- Needed: 1,500 a year, to seal the service hatch in the roof of a drone's electronics cabin.
- Datum: middle of the hatch.
- Below: a flat plate with an opening 104 x 128 mm, corner radius 10 mm.
- Above: a flat hatch, 130 x 154 mm, corner radius 3 mm.
- Eight standoffs, 4.2 mm across, hold the two 2 mm apart. They stand at (±59, ±71), (0, ±71) and (±59, 0). Their M3 threads run right through the plate and are open to the cabin.
- A circuit board comes out through the opening, which must stay clear.
- Rain, seed dust and hosing down; the hatch is opened now and then for service.

The standoffs fix the gap at 2 mm, so the gasket's thickness alone decides how hard it is pressed. A 3 mm sheet of closed-cell foam is squeezed by a third, whoever tightens the screws.

It is one closed frame with no joints at its corners where water could enter. The inside follows the opening and the outside follows the hatch, which leaves a band 13 mm wide.

Eight holes of 4.2 mm fit round the standoffs and locate the frame, so it needs no glue and can be replaced. Inboard of each hole at least 4.9 mm of foam remains, and outboard at least 3.9 mm. Both strips must seal. The inboard one stops water that creeps down the outside of a standoff. The outboard one keeps water at the hatch's edge away from the standoff's top, where it could enter the thread. Water that comes in under a screw's head meets neither: it follows the thread through the standoff into the cabin, past any gasket. So each of the eight hatch screws needs a rubber-faced M3 sealing washer under its head before the drone is hosed down.

A steel-rule die cuts outline, window and holes in one stroke.

CAD program (CadQuery, mm):

```python
"""Hatch gasket."""

import cadquery as cq

SIDES = (1, -1)


def pair(x, y):
    return [(s * x, y) for s in SIDES]


def abreast(x, y):
    return [(x, s * y) for s in SIDES]


def corners(x, y):
    return pair(x, y) + pair(x, -y)


FOAM_T = 3
HATCH_OPENING = (104, 128)
HATCH_SIZE = (130, 154)
HATCH_SCREWS = corners(59, 71) + abreast(0, 71) + pair(59, 0)


def block(size, t, r):
    """An upright pad of that size, standing on z = 0."""
    return cq.Workplane("XY").rect(*size).extrude(t).edges("|Z").fillet(r)


def card(size, holes, t, d=3.2):
    screws = cq.Workplane("XY").pushPoints(holes).circle(d / 2).extrude(t)
    return block(size, t, 3).cut(screws)


CLINCH_HOLE = 4.2  # fits round the standoffs

gasket = card(HATCH_SIZE, HATCH_SCREWS, FOAM_T, CLINCH_HOLE).cut(
    block(HATCH_OPENING, FOAM_T, 10)
)

result = gasket
```
